Two taper roller bearings carry a robot's wrist on a 50 mm pin. This part sits on the pin between their inner rings, 92 mm apart, and its exact length sets the preload when an M45 nut clamps the stack. The bearings stand in a sleeve whose bore between them is 80 mm. The pin is pushed in last, by hand, so the part must already lie near the axis. Grease comes out of a 5 mm hole in the pin, 8 mm from one end of the part, and has to reach both bearings. One per robot, 300 robots a year.

Preload depends on a few hundredths of a millimetre, so the length has to be finished after turning. I turn the spacer from C45 tube to a length of 93 mm; the model still has 92 mm. The width of each bearing alone may vary by 0.2 mm, so 92 mm is only the nominal length: the ends are ground to the length that is measured for each spacer with its own bearings and sleeve. Its outside is 58 mm: at the small end of the inner ring, the tables for these 30210 bearings allow no more, and a spacer of 60 mm, 2 mm too much, could rub on the roller cage. Between the chamfers that leaves a face 1.5 mm wide for each inner ring to bear on.

A collar in the middle, 79 mm across and 6 mm wide, hangs in the 80 mm bore. It holds the spacer within half a millimetre of the axis until the pin arrives.

For 16 mm at each end the bore opens from 50.3 to 53 mm. Grease from the pin fills this ring-shaped room whichever way the spacer is turned, and leaves by a 5 mm radial hole. Four 5 mm holes through the collar let it pass to the other bearing. Both ends are alike, so the spacer can't go in the wrong way round.

The model, in CadQuery:

```python
"""Wrist spacer."""

import cadquery as cq

PIN_D = 50
SMALL_TAPER_CONE = 20
SMALL_WAIST = 80
NOSE_BEARING = 66

NOSE_SPACE = NOSE_BEARING - SMALL_TAPER_CONE
GREASE_ROOM = 16  # at each end of a spacer's bore

half = NOSE_SPACE
lead = 0.5  # chamfer on each outer corner
outside = 58 / 2  # a larger outside can rub on the roller cages
collar = (SMALL_WAIST - 1) / 2
bore = (PIN_D + 0.3) / 2
relief = (PIN_D + 3) / 2
land = half - GREASE_ROOM

# A spacer's outside. Its collar holds it near the axis of that bore until the shaft comes.
outer = [
    (outside - lead, -half),
    (outside, -half + lead),
    (outside, -3),
    (collar - lead, -3),
    (collar, -3 + lead),
    (collar, 3 - lead),
    (collar - lead, 3),
    (outside, 3),
    (outside, half - lead),
    (outside - lead, half),
]
inner = [
    (relief + lead, half),
    (relief, half - lead),
    (relief, land),
    (bore + lead, land),
    (bore, land - lead),
    (bore, -land + lead),
    (bore + lead, -land),
    (relief, -land),
    (relief, -half + lead),
    (relief + lead, -half),
]
spacer = cq.Workplane("XZ").polyline(outer + inner).close().revolve(360, (0, 0, 0), (0, 1, 0))

collar_holes = (
    cq.Workplane("XY", origin=(0, 0, 3))
    .polarArray((outside + collar) / 2, 45, 360, 4)
    .circle(5 / 2)
    .extrude(-7)
)

grease_z = half - GREASE_ROOM / 2
grease_holes = (
    cq.Workplane("XZ", origin=(0, outside, 0))
    .pushPoints([(0, -grease_z), (0, grease_z)])
    .circle(5 / 2)
    .extrude(10)
)

result = spacer.cut(collar_holes).cut(grease_holes)
```
